One housing must line up a servo motor with a ball screw and take the screw's thrust: 1,077 N at peak. Heights are from the screw's axis, x from its bearing shoulder toward the motor. Two bearings, 28 mm outside, fill x 0 to 16, held by a ring with four M3 on a 36 mm circle. A 34 mm coupling lies at x 32.5 to 59.5, clamped from above. The motor face is at x 76: 50 mm pilot, four M5 on 70 mm. The base's seat is at -28 mm, with M5 at x 48 and 69, and 6 mm pins at x 58.5, all at ±36.5 mm. Two buffers seat at x 27, ±34 mm, height 10 mm, and may hit with 4.8 kN together. A carriage fork with a 50 mm gap passes the front. Switch leads, 2.5 mm thick, run underneath. Room is 85 mm wide, up to 28 mm; the middle 62 mm is free down to -31 mm beyond x 53, and up to 32 mm beyond x 62. Before x 62 it is free only up to 22 mm, as the slider can run over the housing that far in a crash. Up to x 24, rails and guide blocks take the sides from ±25 mm outward. 600 a year.

Alignment comes first: the 28 H7 bearing bore and 50 H7 motor pilot open toward the same side, so one setting bores both. That and 600 a year point to milling from 6061-T6.

The bearing bore is 17 mm deep and ends at a 4 mm wall with a 23 mm hole, which is the shoulder for the outer rings. A 44 mm chamber leaves 5 mm round the coupling, and a 32 mm window above lets a key reach its screws.

The nose is 48 mm wide, so the fork passes with 1 mm each side. Behind it, ears 12 mm thick hold the buffers. A crash tips the housing with 4.8 kN x 38 mm = 182 N m about its rear edge, which puts about 3.1 kN on each front M5. The 12.5 mm foot spreads that load.

Under the front, a 4 mm gap above the seat lets the leads through.

CAD program (CadQuery, mm):

```python
"""Drive housing."""

import math
import cadquery as cq

PITCH = {3: 0.5, 4: 0.7, 5: 0.8, 6: 1, 12: 1, 16: 1.5, 25: 1.5}
CLEARANCE = {3: 3.4, 4: 4.5, 5: 5.5, 6: 6.6}
COUNTERBORE = {3: 6, 4: 8, 5: 10, 6: 11}
LEAD_IN = 0.5
SEAT = -28
BEARING_W = 8
FIXED_D = 28
RETAINER_BORE = 23
RETAINER_SPIGOT = 1.4
RETAINER_PCD = 36
RETAINER_GAP = 0.4  # under the flange, so that the spigot always clamps the outer rings
HOUSING_FRONT, MOTOR_X, FLANGE_X, HOUSING_TOP, CHAMBER_D = -4, 76, 63, 21, 44
CHAMBER_X = 2 * BEARING_W + RETAINER_SPIGOT - RETAINER_GAP
NOSE_W, NOSE_R, RETAINER_SINK, EAR_X, EAR_BOTTOM = 48, 8, 3.2, 27, 0  # the nose holds the bearings, two ears behind it the buffers
FOOT_X, FOOT_W, FOOT_T, FOOT_Y, FOOT_SCREW_X, FOOT_DOWEL_X = 39, 84, 12.5, 36.5, (48, 69), 58.5
LEAD_WAY_H, WINDOW_W, WINDOW_Z, WINDOW_R = 4, 32, 12, 4.5
FRAME = 60
PILOT_D = 50
PILOT_L = 3
MOTOR_PCD = 70
BUFFER_AT = (34, 10)


def pair(x, y):
    return [(x, -y), (x, y)]


def mirrored(spots):
    return [spot for x, y in spots for spot in pair(x, y)]


def across(y, z):
    return [(-y, z), (y, z)]


def circle(diameter, angles):
    return [(diameter / 2 * math.cos(math.radians(a)), diameter / 2 * math.sin(math.radians(a))) for a in angles]


MOTOR_HOLES = circle(MOTOR_PCD, (45, 135, 225, 315))
RETAINER_HOLES = circle(RETAINER_PCD, (45, 135, 225, 315))
FOOT_HOLES = mirrored((x, FOOT_Y) for x in FOOT_SCREW_X)
THREAD = {"motor": 10.5}


def slab(x0, x1, width, z0, z1):
    return cq.Workplane("XY", origin=(x0, 0, z0)).box(x1 - x0, width, z1 - z0, centered=(False, True, False))


housing = (
    slab(HOUSING_FRONT, EAR_X, NOSE_W, SEAT, HOUSING_TOP)
    .edges("|Z and <X").fillet(NOSE_R)
    .union(slab(EAR_X, FLANGE_X, FRAME, SEAT, HOUSING_TOP))
    .union(slab(EAR_X, FOOT_X, FOOT_W, EAR_BOTTOM, HOUSING_TOP))
    .union(slab(FOOT_X, MOTOR_X, FOOT_W, SEAT, SEAT + FOOT_T))
    .union(slab(FLANGE_X, MOTOR_X, FRAME, -FRAME / 2, FRAME / 2))
    .cut(slab(HOUSING_FRONT, FOOT_X, FOOT_W, SEAT, SEAT + LEAD_WAY_H))  # for the switches' leads
)

bore = (
    cq.Workplane("XY")
    .polyline([
        (HOUSING_FRONT, 0),
        (HOUSING_FRONT, RETAINER_BORE / 2),
        (0, RETAINER_BORE / 2),
        (0, FIXED_D / 2),  # H7 for the 7001 pair
        (CHAMBER_X - LEAD_IN, FIXED_D / 2),
        (CHAMBER_X, FIXED_D / 2 + LEAD_IN),
        (CHAMBER_X, CHAMBER_D / 2),
        (MOTOR_X - PILOT_L - 1, CHAMBER_D / 2),
        (MOTOR_X - PILOT_L - 1, PILOT_D / 2),  # H7 for the motor's pilot
        (MOTOR_X - LEAD_IN, PILOT_D / 2),
        (MOTOR_X, PILOT_D / 2 + LEAD_IN),
        (MOTOR_X, 0),
    ])
    .close()
    .revolve(360, (0, 0, 0), (1, 0, 0))
)
window = slab(CHAMBER_X, FLANGE_X, WINDOW_W, WINDOW_Z, HOUSING_TOP).edges("|Z").fillet(WINDOW_R)
housing = housing.cut(bore).cut(window)  # the key reaches the coupling here

housing = (
    housing
    .copyWorkplane(cq.Workplane("YZ", origin=(MOTOR_X, 0, 0)))
    .pushPoints(MOTOR_HOLES)
    .cboreHole(5 - PITCH[5], 5, THREAD["motor"], THREAD["motor"] + 2 * PITCH[5])
    .copyWorkplane(cq.Workplane("ZY", origin=(HOUSING_FRONT, 0, 0)))
    .pushPoints(RETAINER_HOLES)
    .cboreHole(CLEARANCE[3], COUNTERBORE[3], RETAINER_SINK, CHAMBER_X - HOUSING_FRONT)
    .copyWorkplane(cq.Workplane("YZ", origin=(EAR_X, 0, 0)))
    .pushPoints(across(*BUFFER_AT))
    .circle(5 / 2)
    .cutBlind(FOOT_X - EAR_X)
    .copyWorkplane(cq.Workplane("XY", origin=(0, 0, SEAT + FOOT_T)))
    .pushPoints(FOOT_HOLES)
    .hole(CLEARANCE[5], FOOT_T)
    .copyWorkplane(cq.Workplane("XY", origin=(0, 0, SEAT + FOOT_T)))
    .pushPoints(pair(FOOT_DOWEL_X, FOOT_Y))
    .hole(6, FOOT_T)
)

result = housing
```
